This cover closes a wall-less side of a fused switch box, finger-safe when shut, and may weigh at most 1.8 kg because one fitter lifts the whole unit overhead. From the middle of the box's rim, which measures 235 x 394 mm outside with 1.5 mm walls, three arc chutes rise 15.5 mm above it, within 87.5 mm either side and from 81 to 128 mm along; two 37 mm hinge leaves lie inside the cover's left edge, 142 mm either way along and with their outer faces 2 mm off the box, and a padlock hasp of 27 x 2 mm comes through 113.5 mm to the right and 110 mm along. Near the middle of the right wall the cover carries a catch and, when shut, presses down an interlock lever at rim height, 113 to 116 mm from the centreline; it swings 190 degrees, indoors, and 2,000 are made a year.

Because the chutes stand above the rim, the cover is domed over them, which avoids taller walls all round the box. The dome is 42 mm high inside, and its sloping walls pass the outer chutes by about 1.5 mm.

It is pressed from 1.5 mm DC01, a steel that draws well. About 0.13 m2 x 1.5 mm x 7,850 kg/m3 gives 1.5 kg; in 2 mm it would be 2.0 kg, over the limit. The dome's walls lean 32 degrees and its edges are rounded by at least 10 mm, its foot by 6.5 mm, so the sheet can flow without tearing.

A flat border remains beside the dome. On the right it holds the catch and presses the interlock lever. A 12.5 mm skirt hangs 2 mm clear of the box, and the hinge leaves are welded inside it. The skirt's corners are left open, which spares drawing them. The cuts end in line with the inner faces of the box's walls, so they don't open into the box. The hasp's slot is 5 x 30 mm.

The model, in build123d:

```python
"""Cover."""

from math import radians, tan
from build123d import *

BOX_W = 235
BOX_L = 394
SHEET = 1.5
WALL = BOX_W / 2 - SHEET
COVER_GAP = 2
COVER_R = 3
SKIRT = 12.5
DOME_W, DOME_L, DOME_H, DOME_Y, DOME_LEAN, DOME_R, DOME_EDGE, DOME_FOOT = 196, 268, 42, 46, 32, 60, 10, 8
HASP_Y = 110
HASP_W = 27
DOWN = (Align.CENTER, Align.CENTER, Align.MAX)
CUT = Mode.SUBTRACT


def cover_form(skin, depth):
    """All that lies under the cover's inside (skin = 0) or outside (skin = SHEET)."""
    spread = 2 * skin * tan(radians(45 - DOME_LEAN / 2))
    with BuildPart() as dome:
        with BuildSketch(Plane((0, DOME_Y, skin))):
            Rectangle(DOME_W + spread, DOME_L + spread)
        with BuildSketch(Plane((0, DOME_Y, skin + DOME_H))):
            Rectangle(*(size + spread - 2 * DOME_H * tan(radians(DOME_LEAN)) for size in (DOME_W, DOME_L)))
        loft(ruled=True)
        fillet(dome.edges().filter_by(Axis.X).group_by(Axis.Z)[-1], DOME_R + skin)
        fillet([e for e in dome.edges() if abs(e.center().X) > 1 and e.center().Z > skin + 1], DOME_EDGE + skin)
    with BuildPart() as form:
        with Locations((0, 0, skin)):
            Box(BOX_W + 2 * (COVER_GAP + skin), BOX_L + 2 * (COVER_GAP + skin), depth + skin, align=DOWN)
        fillet(form.edges().filter_by_position(Axis.Z, 1 - depth, skin), COVER_R + skin)
        add(dome.part)
        fillet(form.faces().filter_by(lambda f: f.inner_wires())[0].inner_wires()[0].edges(), DOME_FOOT - skin)
    return form.part


def hasp_slot():
    """Middle, width and length of the cover's slot."""
    return (WALL - 2.6, HASP_Y), 5, HASP_W + 3


middle, width, length = hasp_slot()
with BuildPart() as cover:
    add(cover_form(SHEET, SKIRT))
    add(cover_form(0, SKIRT + 1), mode=CUT)
    with GridLocations(BOX_W + 7, BOX_L + 7, 2, 2):  # open corners
        Box(10, 10, 3 * SKIRT, mode=CUT)
    with Locations(middle):
        Box(width, length, 4 * SHEET, mode=CUT)

result = cover.part
```
